Datum: the face that meets the piezo ring; rearward is positive.

- Role: completes the rear end of a 40 kHz half-wave transducer, and spreads the bolt's force over the ceramic.
- Ring: 25 mm outside, 10 mm inside. A 9.9 mm insulating sleeve stands 1 mm out of it and must be centred.
- Bolt: M8 × 40, with a washer 16 × 8.4 × 1.6 mm behind this part. The thread it enters starts 15.6 mm ahead of the datum, and at least 12 mm must engage.
- Clamp force: 14.4 kN. While the bolt is tightened, no torque may reach the ceramic.
- Two insulated leads pass alongside, 13.3 mm from the axis at the nearest.
- It returns current to the bolt.
- Yearly need: 400.

This piece vibrates at 40 kHz and carries the full clamp force. 7075 loses little energy in vibration, and stands the washer: 14.4 kN on 144 mm² is 100 MPa.

The diameter is 25 mm, to back the whole ring. The bolt allows at most 10.8 mm of length; I use 10 mm, which leaves 12.8 mm of thread engaged and suits the tuning.

A pocket 10 mm wide and 1.5 mm deep centres the sleeve, with 0.5 mm to spare at its end. The bore is 8.5 mm for the bolt. Two flats, 22 mm across and 4 mm long, take a spanner at the rear while another holds the front mass, so the bolt's torque stays out of the ceramic.

Ring face, pocket and outside are turned in one chucking. The washer face is then turned parallel, because a tilted face would load one side of the ceramic.

The part in OpenSCAD (millimetres):

```openscad
// Rear mass. z = 0 is the face that meets the piezo ring; rearward is -z here, against the brief's count.

$fn = 96;
eps = 0.01;

edge = 0.3;  // broken edge
piezo_d = 25;
piezo_bore = 10;
// held by its flats, so that no torque goes through the rings
rear_mass_l = 10;
rear_mass_bore = 8.5;
rear_mass_flats = 22;
rear_mass_flats_l = 4;
rear_pocket_l = 1.5;

// Cylinder from z = -l up to z = 0, with its low edge chamfered.
module body(d, l) {
    rotate_extrude()
        polygon([
            [0, -l],
            [d / 2 - edge, -l],
            [d / 2, -l + edge],
            [d / 2, 0],
            [0, 0]
        ]);
}

// Two flats that face +y and -y, open at the low end.
module spanner_flats(across, z, length) {
    for (side = [1, -1])
        translate([0, side * across, z + (length - eps) / 2])
            cube([2 * across, across, length + eps], center = true);
}

difference() {
    body(piezo_d, rear_mass_l);

    translate([0, 0, -rear_mass_l - eps])
        cylinder(d = rear_mass_bore, h = rear_mass_l + 2 * eps);
    translate([0, 0, -rear_pocket_l])
        cylinder(d = piezo_bore, h = rear_pocket_l + eps);

    spanner_flats(rear_mass_flats, -rear_mass_l, rear_mass_flats_l);
}
```
